This is the underside of a camera drone's left wing, on which its wooden ribs are bonded; 200 are needed a year. From the nose tip (x right, z aft) the wing runs from x −186 to the fin at −1394, with chords of 415 and 221 mm and leading edges at z 271 and 897, and its belly is a Bézier curve with points at 0, 0, 10, 30, 60 and 100 % of the chord and depths of 0, 2.9, 3.4, 3.3, 4.2 and 0 %, plus 0.7 mm at the trailing edge; an elevon fills x −935 to −1350 behind a hinge line at 78 % of the chord, and a servo frame takes four 2.2 mm screws on a 17 by 42 mm pattern at x −1019, z 834, its short side along the hinge, which is swept 21.4°. Air loads reach 0.5 kPa between −10 and +40 °C, and wood strips support most of the middle in lanes about 35 mm wide.

A surface 1.2 m long, curved along the chord but straight along the span, is quick to vacuum-form. I use polycarbonate, which takes landing knocks without cracking.

The wall is 0.8 mm. Across a 35 mm lane it buckles at 4 × 0.9 × 2350 × (0.8/35)² = 4.4 MPa, so the wood strips do the stiffening and the sheet stays light. It grows more than wood in the heat, which asks for an elastic glue.

The elevon's opening is cut 0.6 mm ahead of the hinge line. That leaves a narrow gap which a flexible hinge strip can bridge and seal. Its corners have a radius of 1.6 mm, so that no crack starts there.

Four 2.4 mm holes, square to the skin, pass the servo frame's screws. The rest of the belly stays closed against rain.

The part in CadQuery (millimetres):

```python
"""Left lower skin."""

from math import comb, hypot, radians, sqrt, tan
import cadquery as cq

LEFT, BELLY = -1, -1
TIP_X, ROOT_X = 1400, 186
APEX_Z, TIP_Z = 175, 900
CENTRE_CHORD, TIP_CHORD = 445, 220
SWEEP = (TIP_Z - APEX_Z) / TIP_X
AIRFOIL = (0, 2.9, 3.4, 3.3, 4.2, 0)  # control heights in % of the chord
EDGE_HALF = 0.7  # half the trailing edge
SKIN = 0.8
SEAM = 0.4
SKIRT, DRAFT, OVERRUN = 8, tan(radians(5)), 1.002  # the forming tools run on past the chord plane and the trailing edge
FIN_T = 6
PANEL_X = (ROOT_X + SEAM, TIP_X - FIN_T)
ELEVON_X = (935, 1350)
HINGE_AT = 0.78
HINGE_GAP = 0.6  # to each side of the hinge line
GLUE = 0.08
SERVO_X, SERVO_Z, SERVO_SCREWS = 1019, 834, (17, 42)


def chord(x):
    return CENTRE_CHORD + (TIP_CHORD - CENTRE_CHORD) * abs(x) / TIP_X


def chord_z(x, part):
    return APEX_Z + SWEEP * abs(x) + part * chord(x)


def airfoil_poles(x, depth):
    """Control points (y, z) of the lower face of the wing at x, depth under the outside."""
    nose, tail = chord_z(x, 0) + depth * hypot(1, SWEEP), chord_z(x, 1)
    return [
        (
            BELLY * (h * chord(x) / 100 + EDGE_HALF * k / 5 - (depth if k else 0)),
            nose + (tail - nose) * k * (k - 1) / 20,
        )
        for k, h in enumerate(AIRFOIL)
    ]


def bezier_point(poles, t):
    n = len(poles) - 1
    weights = [comb(n, k) * t**k * (1 - t) ** (n - k) for k in range(n + 1)]
    return tuple(sum(w * p[i] for w, p in zip(weights, poles)) for i in (0, 1))


def wing_point(x, z, depth=0.0):
    poles = airfoil_poles(x, depth)
    t = sqrt((z - poles[0][1]) / (poles[-1][1] - poles[0][1]))
    return cq.Vector(x, bezier_point(poles, t)[0], z)


def on_wing(x, z, depth=0.0):
    """A place on the wing, its z pointing out of the skin."""
    at = wing_point(x, z, depth)
    spanwise, aft = wing_point(x + 0.1, z, depth) - at, wing_point(x, z + 0.1, depth) - at
    return cq.Plane(at, spanwise, aft.cross(spanwise) * BELLY)


def run_on(poles, t):
    """The same curve, drawn only as far as t, short of its end or past it."""
    return [bezier_point(poles[:n + 1], t) for n in range(len(poles))]


def skirted(x, poles):
    """Half a section, closed by a drafted skirt beyond the chord plane."""
    lean = SKIRT * DRAFT
    return (
        cq.Workplane("YZ", origin=(x, 0, 0))
        .bezier(poles)
        .lineTo(-BELLY * SKIRT, poles[-1][1] + lean)
        .lineTo(-BELLY * SKIRT, poles[0][1] - lean)
        .close()
        .val()
    )


def wing_body(x0, x1, depth=0.0):
    sections = [skirted(x, run_on(airfoil_poles(x, depth), OVERRUN if depth else 1)) for x in (x0, x1)]
    return cq.Workplane(obj=cq.Solid.makeLoft(sections, True))


def wing_shell():
    below = cq.Workplane(origin=(-2 * TIP_X, -100, 0)).box(2 * TIP_X, 100 - GLUE, 2 * TIP_Z, centered=False)
    room = wing_body(LEFT * (ROOT_X - 6), LEFT * (TIP_X + 6), SKIN)
    return wing_body(LEFT * PANEL_X[0], LEFT * (PANEL_X[1] - GLUE)).intersect(below).cut(room)


def corners(size):
    return [(a * size[0] / 2, b * size[1] / 2) for a in (1, -1) for b in (1, -1)]


def inside(x, part):
    return wing_point(x, chord_z(x, part), SKIN)


def along_hinge(x, z, lift):
    """A frame on the inside of the lower skin: x along the elevon hinge, y forward, z up."""
    way = ((inside(LEFT * TIP_X, HINGE_AT) - inside(LEFT * ROOT_X, HINGE_AT)) * LEFT).normalized()
    skin = on_wing(LEFT * x, z, SKIN)
    up = (way * skin.zDir.dot(way) - skin.zDir).normalized()
    return cq.Plane(skin.origin + up * lift, way, up)


def servo_screws():
    seat = along_hinge(SERVO_X, SERVO_Z, 0.2)
    return [on_wing(p.x, p.z) for p in (seat.toWorldCoords(at) for at in corners(SERVO_SCREWS))]


def elevon_cut(ends, shift):
    """All that lies behind the hinge line moved aft by shift."""
    run = shift * hypot(1, (chord_z(TIP_X, HINGE_AT) - chord_z(0, HINGE_AT)) / TIP_X)
    points = [(LEFT * x, chord_z(x, HINGE_AT) + run) for x in ends]
    points += [(LEFT * x, chord_z(x, 1) + 5) for x in ends[::-1]]
    return (
        cq.Workplane("XZ", origin=(0, 100, 0))
        .polyline(points)
        .close()
        .extrude(200)
        .edges("|Y")
        .fillet(1.6)
    )


result = wing_shell().cut(elevon_cut(ELEVON_X, -HINGE_GAP))
for place in servo_screws():
    result = result.cut(cq.Workplane(place).workplane(offset=-8).circle(2.4 / 2).extrude(12))
```
